This conductor takes 1250 A from the contact support inside a gas-filled resin pole to the lower plug-in arm outside. The datum is the resin's outer face, on the arm's axis; the pole's axis crosses 96 mm inside it.

- Outside: a 38 mm round arm butts on it 12 mm out. One M12 screw reaches 18 mm in.
- Inside: the support lies against it in the plane of the arm's axis. Four M6 screws reach 11 mm in, at radius 49 about the pole's axis, 8 and 24 degrees to each side.
- It may not stand into the chamber, whose radius is 43.5 mm at that plane and narrows by 0.5 degrees a side.
- The resin is cast round it and must stay gas-tight at 2.8 bar.
- Faults bring an 80 kA peak and 110 N·m from the arm.
- Yearly need: 3,000.

Copper ETP keeps the loss low. The piece is turned from bar, then milled and drilled, with silver on its contact faces.

Outside is a 38 mm stub to match the arm. Behind it a bead stands 3 mm above the 60 mm body, and the resin shrinks onto it to make the gas seal. Buried edges are rounded by 2 to 4 mm, since sharp ones would crack the resin and concentrate the field.

The inner end is half-round, so its flat lies in the axis plane where the support bolts on. The outer M6 screws sit 20 mm off centre. There a 60 mm body leaves about 4 mm above the 15.5 mm holes, while a 50 mm body would be drilled through. The end is hollowed to the chamber's radius and lies flush with its wall. All threads are blind, so no hole joins gas to air.

CAD program (CadQuery, mm):

```python
"""Lower terminal. Its hollow end lies flush in the chamber's wall."""

from math import cos, radians, sin
import cadquery as cq

BOSS_X = 96
CORE_DRAFT = 0.5
CHAMBER_R = 43.5
TERMINAL_D, TERMINAL_LENGTH = 60, BOSS_X - 35
STUB_OUT, STUB_IN = 12, 20  # the mould grips and seals on the terminal's stub
BEAD_TO, BEAD_H, BEAD_ROUND, TONGUE_ROUND, FLAT_ROUND = 34, 3, 2.5, 4, 2
FOOT_SCREW_R = 49
FOOT_TAP = (6, 13.5, 15.5)
FOOT_SCREWS = [(FOOT_SCREW_R * cos(radians(a)), FOOT_SCREW_R * sin(radians(a))) for a in (-24, -8, 8, 24)]
ARM_D = 38
ARM_THREAD = 23
ARM_DRILL = 27
TAP_DRILL = {6: 5, 12: 10.2}


def chamber():
    """The pole's chamber, on the tongue's side of the arm's axis plane"""
    return (
        cq.Workplane("YZ", origin=(0, 0, -BOSS_X))
        .circle(CHAMBER_R)
        .extrude(TERMINAL_D, taper=CORE_DRAFT)
    )


def terminal_blank(d, length):
    """A stub, a bead on which the resin shrinks gas-tight, and a half-round tongue; the buried edges are rounded."""
    tongue = (
        cq.Workplane("XY", origin=(0, 0, -length))
        .circle(d / 2)
        .extrude(length - BEAD_TO)
        .faces("<Z").edges().fillet(TONGUE_ROUND)
        .intersect(cq.Workplane("XY").box(d, 2 * d, 3 * length, centered=(False, True, True)))
        .faces("<X").edges("not >Z").fillet(FLAT_ROUND)
    )
    stub = (
        cq.Workplane("XY", origin=(0, 0, -BEAD_TO))
        .circle(d / 2 + BEAD_H)
        .extrude(BEAD_TO - STUB_IN)
        .faces(">Z").workplane()
        .circle(ARM_D / 2)
        .extrude(STUB_IN + STUB_OUT)
        .edges("%CIRCLE and (not >Z)").fillet(BEAD_ROUND)
    )
    return stub.union(tongue)


def tapped_hole(at, d, thread, drilled):
    """A blind thread under each point of the workplane."""
    return at.cboreHole(TAP_DRILL[d], d, thread, drilled)


def terminal(d, length, screws, tap):
    body = terminal_blank(d, length)
    body = tapped_hole(body.faces(">Z").workplane(), 12, ARM_THREAD, ARM_DRILL)
    feet = body.copyWorkplane(cq.Workplane("ZY")).pushPoints([(x - BOSS_X, y) for x, y in screws])
    return tapped_hole(feet, *tap)


result = terminal(TERMINAL_D, TERMINAL_LENGTH, FOOT_SCREWS, FOOT_TAP).cut(chamber())
```
